This plate is the base of a 48 kg indoor robot, 100 a year; two casters may briefly carry all the weight. Sizes are in mm from its middle, x across and y to the rear: four posts with 8 mm spigots stand at (±107, ±42), and eight M6 pillars at (±112, ±178) and (±178, ±112), each with an M4 bracket screw 20 to either side, along y for the first four and along x for the others; more M4 screws from above sit at (±76, ±115) and (±26, 179), M4 screws from below pass at (±223, ±114), and 8 mm cover pegs drop in at (0, -222) and (±62, 222). Tyres of 165 x 45 at x = ±175, with brakes reaching in to 127, pass through it on axles 48.5 mm above its top, which can drop by up to 16 mm, casters swivel on a 44 mm radius about (±178, ±178), lamp leads pass at (±220, 88) and a 10 mm hose at (-80, 178), all inside a rounded skirt 489 x 484.

Weight helps here, because the robot is tall and this is its lowest piece. So I take 6 mm mild steel, about 7 kg, where aluminium would give a third of that. The thickness also gives the M4 screws six millimetres of thread, so 22 holes are tapped in the plate and need no nuts.

The outline is laser cut to 479 x 474 mm, which leaves 5 mm to the skirt's wall. The wheel wells are 80 x 160 mm: a fully dropped tyre keeps 4 mm at each end, and the brake 3 mm. The corners are cut away on a 47 mm radius about each caster's axis, 3 mm more than the caster sweeps.

The four post seats are reamed to 8 mm, since they keep the wheel slides parallel. Peg holes are 8.5 mm, so that printed covers drop in. Edges that a hand, cable, hose or peg meets get a 0.5 mm chamfer, and thread mouths 0.3 mm.

The part in CadQuery (millimetres):

```python
"""Floor plate."""

import math
import cadquery as cq

WALL = 3  # formed ABS
DRAFT = math.tan(math.radians(3))
SKIRT = [(-15, 251, 250, 250, 6.2, 0), (25, 246, 248, 248, 6.2, 0), (145, 231, 243, 243, 6.3, 0), (265, 216, 238, 238, 6.4, 0),
         (297, 212, 236.5, 236.5, 6.4, 0), (318, 207, 235, 235, 6.5, 0), (331, 200, 233, 233, 6.7, 0),
         (340, 191, 229, 229, 6.9, 0), (350, 172, 212, 212, 6.9, 0)]
STRIP_PEG = (62, 222)
STRIP_PEG_D = 8
BLOCK = (30, 25, 20)
BLOCK_Y = 115
BLOCK_HOLE = 10
BLOCK_BOND = 0.3
FLOOR_Z = 28
FLOOR_T = 6
PLATE_INSET = 8
FLOOR_TOP = FLOOR_Z + FLOOR_T
FLOOR_THREAD, FLOOR_EDGE, THREAD_EDGE = 4, 0.5, 0.3  # the floor plate's tapped holes; its chamfer where a hand, cable, hose or peg meets it, and at the threads' mouths
WHEEL_WELL = (80, 160)
WHEEL_WELL_X = 164
GUIDE_X = 107
GUIDE_Y = 42
SPIGOT_D = 8
CASTER_X = 178
CASTER_Y = 178
CASTER_WELL = 94
HAT_HOLES = (66, 20)
BATTERY = (114, 320, 100)
STRAP_Y = 115
STRAP_SCREW_X = 76
PAD_FITTED = 2
BATTERY_END = BATTERY[1] / 2 + PAD_FITTED
KEEPER_SCREW = (26, 17)
LAMP_X = 220
LAMP_WAY_Y = 88
LAMP_WAY_D = 12
OVERFLOW_HOSE_D = 10
OUTLET = (-80, 178)
CLEAR = {2.2: 2.6, 2.9: 3.3, 3: 3.4, 4: 4.5, 5: 5.5, 6: 6.6}  # ISO 273, medium
SIDES = (-1, 1)


def four(x, y):
    return [(-x, -y), (x, -y), (-x, y), (x, y)]


def pair(x, y=0):
    return [(-x, y), (x, y)]


def around(centre, spots):
    return [(centre[0] + x, centre[1] + y) for x, y in spots]


def smooth(rows, count):
    """Rows at even steps, on curves through the given ones that never overshoot."""
    steps = [math.hypot(b[0] - a[0], (b[1] - a[1]) / 2 + (b[2] - a[2] + b[3] - a[3]) / 4 + (b[5] - a[5]) / 2) for a, b in zip(rows, rows[1:])]
    rates = [[(v - u) / h for u, v in zip(a, b)] for a, b, h in zip(rows, rows[1:], steps)]
    slopes = [rates[0], *([2 * p * q / (p + q) if p * q > 0 else 0 for p, q in zip(a, b)] for a, b in zip(rates, rates[1:])), rates[-1]]
    out = []
    for i in range(count):
        s, k = i * sum(steps) / (count - 1), 0
        while k < len(steps) - 1 and s > steps[k]:
            s, k = s - steps[k], k + 1
        t, h = s / steps[k], steps[k]
        out.append([(1 + 2 * t) * (1 - t) ** 2 * a + t * (1 - t) ** 2 * h * p + t * t * (3 - 2 * t) * b + t * t * (t - 1) * h * q
                    for a, b, p, q in zip(rows[k], rows[k + 1], slopes[k], slopes[k + 1])])
    return out


def row_at(rows, z):
    fine = smooth(rows, 240)
    k = min(max(sum(r[0] <= z for r in fine), 1), len(fine) - 1)
    share = (z - fine[k - 1][0]) / (fine[k][0] - fine[k - 1][0])
    return [a + (b - a) * share for a, b in zip(fine[k - 1], fine[k])]


def oval(row, turn, draft):
    """A point of a section."""
    _, half, front, back, fullness, shift = row
    c, s = math.cos(turn), math.sin(turn)
    r = (abs(c) ** fullness + abs(s) ** fullness) ** (-1 / fullness)
    y = (back if s > 0 else front) * r * s
    return cq.Vector((half - draft * abs(y)) * r * c, y + shift)


def plate_outline(z):
    """The skirt's outline at that height, less the room for its wall and the strips."""
    row = row_at(SKIRT, z)
    points = []
    for k in range(40):
        turn = k * math.pi / 20
        way = (oval(row, turn + 1e-4, DRAFT) - oval(row, turn - 1e-4, DRAFT)).normalized()
        point = oval(row, turn, DRAFT) + cq.Vector(-way.y, way.x) * PLATE_INSET
        points.append(cq.Vector(-point.y, point.x))  # the section's x axis runs along the plate's y
    curve = cq.Edge.makeSpline(points, periodic=True, parameters=list(range(len(points) + 1)))
    return cq.Wire.assembleEdges([curve])


GUIDES = four(GUIDE_X, GUIDE_Y)
SPACERS = four(CASTER_X - HAT_HOLES[0], CASTER_Y) + four(CASTER_X, CASTER_Y - HAT_HOLES[0])  # each stands on a foot of a caster bracket
HAT_SCREWS = [spot for k in SIDES for spot in four(CASTER_X - HAT_HOLES[0], CASTER_Y + k * HAT_HOLES[1]) + four(CASTER_X + k * HAT_HOLES[1], CASTER_Y - HAT_HOLES[0])]
STRAP_SCREWS, KEEPER_SCREWS = four(STRAP_SCREW_X, STRAP_Y), around((0, BATTERY_END), pair(*KEEPER_SCREW))
FLOOR_TAPPED = HAT_SCREWS + STRAP_SCREWS + KEEPER_SCREWS
STRIP_PEGS = [(0, -STRIP_PEG[1])] + pair(*STRIP_PEG)


def block_screws(z):
    """The screws of the skirt blocks that stand at that height."""
    _, depth, width, _, n, _ = row_at(SKIRT, z + BLOCK[2] / 2)
    share = BLOCK_Y / (depth - DRAFT * width)
    out = cq.Vector(1, width / (depth - DRAFT * width) * share ** (n - 1) / (1 - share ** n) ** (1 - 1 / n)).normalized()
    spot = cq.Vector(width * (1 - share ** n) ** (1 / n), BLOCK_Y) - out * (WALL + BLOCK_BOND + BLOCK[0] - BLOCK_HOLE)
    return four(spot.x, spot.y)


def rounded(width, height, radius):
    return cq.Sketch().rect(width, height).vertices().fillet(radius)


outline = (
    cq.Sketch()
    .face(plate_outline(FLOOR_TOP))
    .push(pair(WHEEL_WELL_X))
    .face(rounded(*WHEEL_WELL, 8), mode="s")
    .reset()
    .push(four(CASTER_X + CASTER_WELL / 2, CASTER_Y + CASTER_WELL / 2))  # the corners are open for the casters
    .face(rounded(2 * CASTER_WELL, 2 * CASTER_WELL, CASTER_WELL / 2), mode="s")
    .reset()
    .clean()
)

# The plate, with the peg holes and the ways for cables and hose; all their rims are broken
plate = (
    cq.Workplane("XY", origin=(0, 0, FLOOR_T))
    .placeSketch(outline)
    .extrude(-FLOOR_T)
    .pushPoints(STRIP_PEGS).hole(STRIP_PEG_D + 0.5)
    .pushPoints(pair(LAMP_X, LAMP_WAY_Y)).hole(LAMP_WAY_D)
    .pushPoints([OUTLET]).hole(OVERFLOW_HOSE_D + 1)
    .faces("|Z").edges().chamfer(FLOOR_EDGE)
)

# Tapped holes, chamfered at the threads' mouths
plate = (
    plate.pushPoints(FLOOR_TAPPED).hole(FLOOR_THREAD)
    .edges(cq.selectors.RadiusNthSelector(0)).chamfer(THREAD_EDGE)
)

# Guide post seats and clearance holes
plate = (
    plate.pushPoints(GUIDES).hole(SPIGOT_D)
    .pushPoints(SPACERS).hole(CLEAR[6])
    .pushPoints(block_screws(FLOOR_TOP)).hole(CLEAR[4])
)

result = plate
```
